A signal distributor with six plugs sits on the back of a robot's elbow, next to a motor. It needs a hood against knocks and falling dust, and all six cables have to be plugged in and pulled out with the hood in place.

Datum: middle of the mounting face; x across, y toward the plugs, z outward. The plugs look down when the forearm is level.

- Distributor: foot 22 × 98 mm; body 22 wide, from y = −10 to 44, 166 high.
- Sockets: 20 mm round, reaching out to y = 64, centred on x = 0 at z = 29 to 154 in steps of 25.
- Threads: M6, 12 mm deep, at (0, ±73).
- The motor's flank stands at x = −27.
- It rides on the moving arm, so keep it light.
- 400 a year.

The motor leaves 27 mm on one side and the distributor takes 11, so the hood has to be narrow: 46 mm wide, 124 long and 190 high. That clears the motor by 4 mm and the distributor by 2.

The sockets reach out past the hood's wall, so that wall has a slot, open at the foot: the hood slips on over the sockets, and the cables are plugged in afterwards. The slot is 26 mm wide, 3 more than the sockets on each side, and runs up to 172, past the top socket.

I cast it in A356 with a sand core: light, stiff, and with tooling that 400 a year can carry. The walls taper from 8.5 mm at the foot, where the metal enters, to 5 at the top. There is no width for screws at the sides, so one lug at each end takes an M6 screw, on a ledge milled flat for its head. One lug lies under the plugs, so they must come out before the hood does.

The model, in CadQuery:

```python
"""Terminal box."""

import math
import cadquery as cq

CLEAR = {6: 6.6}
STOCK = 3  # on the machined faces of castings
LENGTH, WIDTH, HEIGHT, FLANGE = 46, 124, 190, 164
SPOTS = [(0, -73), (0, 73)]
HOUSING_WALL, HOUSING_FLANGE = 5, 10
LEDGE_STOCK, LEDGE_OUT = 1.5, 4  # the screws' heads bear on a milled ledge, which begins this far from the wall
FLANGE_LENGTH = 40
SLOT_WIDTH, SLOT_REACH = 26, 172  # the distributor's sockets look out here


def housing_body(wall=0):
    """The outside of a box housing with its machining stock, or with a wall the room in it; the wall thickens toward the flange, from where it is fed."""
    swell = 0.7 * wall
    length, width = LENGTH - 2 * (wall + swell), WIDTH - 2 * (wall + swell)
    bevel = max(9, min(LENGTH, WIDTH) / 8) - 0.6 * (wall + swell)
    draft = 1.5 - math.degrees(swell / HEIGHT)
    return (
        cq.Workplane("XY", origin=(0, 0, -STOCK))
        .placeSketch(cq.Sketch().rect(length, width).vertices().chamfer(bevel))
        .extrude(HEIGHT + STOCK - wall, taper=draft)
        .faces(">Z")
        .edges()
        .chamfer(0.6 * bevel - wall / 4)
        .edges("not <Z")
        .fillet(bevel / 5)
    )


flange = (
    cq.Workplane("XY", origin=(0, 0, -STOCK))
    .placeSketch(cq.Sketch().rect(FLANGE_LENGTH, FLANGE).vertices().fillet(10))
    .extrude(HOUSING_FLANGE + STOCK + LEDGE_STOCK, taper=3)
)

# Rounds the corners where the flange meets the casting.
meeting = cq.selectors.BoxSelector(
    (-FLANGE_LENGTH / 2 - 1, -WIDTH / 2 - 1, -STOCK - 1),
    (FLANGE_LENGTH / 2 + 1, WIDTH / 2 + 1, HOUSING_FLANGE + LEDGE_STOCK + 0.5),
    boundingbox=True,
)
box = housing_body().union(flange).edges(meeting).fillet(3)

slot = (
    cq.Workplane("XY")
    .box(SLOT_WIDTH, 24, SLOT_REACH + STOCK, centered=(True, True, False))
    .edges("|Y and >Z")
    .fillet(12)
    .translate((0, WIDTH / 2 - 20 + 12, -STOCK))
)
box = box.cut(housing_body(HOUSING_WALL).union(slot))

# machining stock under the flange
stock = cq.Workplane("XY").rect(2 * LENGTH, 2 * FLANGE).extrude(-2 * STOCK)
box = box.cut(stock)

ledge_start, ledge_end = WIDTH / 2 + LEDGE_OUT, FLANGE / 2
ledges = (
    cq.Workplane("XY", origin=(0, 0, HOUSING_FLANGE))
    .rarray(1, ledge_start + ledge_end, 1, 2)
    .rect(FLANGE_LENGTH, ledge_end - ledge_start)
    .extrude(2 * LEDGE_STOCK)
)
box = box.cut(ledges)

# flange screws
result = (
    box.copyWorkplane(cq.Workplane("XY", origin=(0, 0, HOUSING_FLANGE)))
    .pushPoints(SPOTS)
    .hole(CLEAR[6])
)
```
